Under EN 62115 the battery of this toy aircraft may open only with a tool, and the screw must not come loose from the door.

Datum: the battery box's rim, which faces down; x from its front edge, heights into the box, in mm.
- The rim is 50.5 x 31.6 outside with 2.5 corners. The side walls' inner faces are 29.7 apart.
- The rear wall, 0.95 thick, has a central slot 7.4 wide, from 1.25 to 2.4 high.
- At x = 2.7 an M1.6 thread begins 2.5 above the rim. The screw has a 3.2 head, then a neck 1.1 in diameter and 3.6 long.
- The cell, 25 wide and 13.5 g, rests on the door. It warms in flight and needs air.
- A loose socket at x = 45.9, 2 mm to one side of the centre line, has its underside 2.55 above the rim and must not drop.
- The toy lands on its wheels, with the floor 13.5 below the rim.
- 100,000 a year.

One screw and one hook are enough for a 13.5 g cell. The door is a flat ABS moulding, 0.95 mm thick, to the rim's outline.

At the rear a 7 mm wide tongue steps up and reaches 1.2 mm aft, through the wall's slot. The door goes up against the rim a little forward of its place, then slides aft to hook in. A notch under the tongue lets the mould form it without a slide.

In front is a 1.35 mm eye. The M1.6 thread is driven through it once, forming its own way; after that the 1.1 mm neck turns freely and the thread can't fall back through. That meets the rule without a clip or washer.

Two low ribs, 1.2 mm high, fit inside the side walls with 0.15 mm to spare and centre the door. Seven slots of 2 x 20 mm air the cell. A short rib rises to 0.1 mm below the loose socket and keeps it in place.

The part in CadQuery (millimetres):

```python
"""Battery door, where it sits in the aircraft: x runs aft, with the rim's front edge at -23.5; z runs up into the box, with the rim at 13.5 and the floor at 0."""

import cadquery as cq

DECK_UNDER = 23
WALL = 0.95
BELLY = (-23.5, 27, 15.8, 13.5)  # x0, x1, half width, rim
CEILING = DECK_UNDER - WALL
DOOR_SCREW_X, DOOR_TONGUE = -20.8, (7, 14.8)  # tongue: width, underside
DOOR_EYE = 1.35
DOOR_VENTS = (7, 4.6, 2, 20)  # count, pitch, width, length
BATTERY_PLUG_X = 22.4
BATTERY_SOCKET = (3.6, -6, 2, 6)

x0, x1, half, rim = BELLY
width, under = DOOR_TONGUE
vents, vent_pitch, vent_width, vent_length = DOOR_VENTS
riser = x1 - WALL - 0.25

door = (
    cq.Workplane("XY", origin=(0, 0, rim - WALL))
    .moveTo((x0 + x1) / 2, 0)
    .rect(x1 - x0, 2 * half)
    .extrude(WALL)
    .edges("|Z")
    .fillet(2.5)
    .faces(">Z")
    .workplane(origin=(0, 0, rim))
    .pushPoints([(riser + 1, 0)])
    .rect(2, width + 1)
    .cutThruAll()
    .pushPoints([(DOOR_SCREW_X, 0)])
    .hole(DOOR_EYE)
    .rarray(vent_pitch, 1, vents, 1)
    .slot2D(vent_length, vent_width, 90)
    .cutThruAll()
)

tongue = (
    cq.Workplane("XZ")
    .polyline([
        (riser - WALL, rim),
        (riser, rim),
        (riser, under),
        (x1 - 0.3, under),
        (x1, under + 0.2),
        (x1, under + WALL),
        (riser - WALL, under + WALL),
    ])
    .close()
    .extrude(width / 2, both=True)
)

rail_y = half - WALL - 0.7
rails = (
    cq.Workplane("XY", origin=(0, 0, rim))
    .pushPoints([(1.5, rail_y), (1.5, -rail_y)])
    .rect(37, 1.1)
    .extrude(1.2)
)

# a rib under the loose battery socket keeps it from dropping
middle = (BATTERY_SOCKET[1] + BATTERY_SOCKET[2]) / 2
rib_x0, rib_x1 = BATTERY_PLUG_X - 1.2, riser - WALL
rib = (
    cq.Workplane("XY", origin=(0, 0, rim))
    .moveTo((rib_x0 + rib_x1) / 2, middle)
    .rect(rib_x1 - rib_x0, 1.1)
    .extrude(CEILING - BATTERY_SOCKET[3] - 0.1 - rim)
)

result = door.union(tongue).union(rails).union(rib)
```
